- Cross member that makes one stiff frame out of the two outer arms of a scissor lift.
- The arms' inboard faces are 520 mm apart. It meets them square, 950 mm from their pivot, where each arm is 25 mm thick and about 78 mm high.
- With one arm loaded more than the other, it sees up to 2 kN m of twist. Sideways braking puts 10 kN along it.
- Another pair of arms crosses it. With the deck down, their edge is 71 mm from this member's centre line; 30 mm must stay free for fingers.
- Indoors, painted with the frame. 30 a year.

Twist decides the section. A flat bar is soft in torsion, so I use a closed tube: S355, 60 mm across with a 5 mm wall. The shear stress is 2 kN m / (2 x 2,376 mm² x 5 mm) = 84 MPa. The 10 kN along it adds only 12 MPa over 864 mm².

At 60 mm the tube lands wholly on the 78 mm arm, with about 9 mm above and below for the weld. It leaves 41 mm to the crossing arms, more than the 30 asked for.

It is sawn square to 520 mm and welded all round at both ends. The saw cut therefore sets the distance between the arms, and no other machining is needed.

CAD program (FreeCAD, mm):

```python
"""Outer tie."""

import FreeCAD as App
import Part
from FreeCAD import Vector

SEAM_X = 365  # outer face of a frame side, where the corner covers begin
SIDE_T = 10
WELL_X = SEAM_X - SIDE_T
ARM_T = 25
FINGER_GAP = 30  # EN 1570-1: between the arms, and from them to tracks and cylinders
TRACK_W = 40
OUTER_X = WELL_X - TRACK_W - FINGER_GAP - ARM_T  # the arms' inboard faces
TIE_TUBE_D = 60
TIE_TUBE_WALL = 5


def rod(d, z0, z1):
    return Part.makeCylinder(d / 2, abs(z1 - z0), Vector(0, 0, min(z0, z1)))


d = TIE_TUBE_D
wall = TIE_TUBE_WALL
length = 2 * OUTER_X

pipe = rod(d, 0, length).cut(rod(d - 2 * wall, 0, length))

result = pipe
Part.show(result)
```
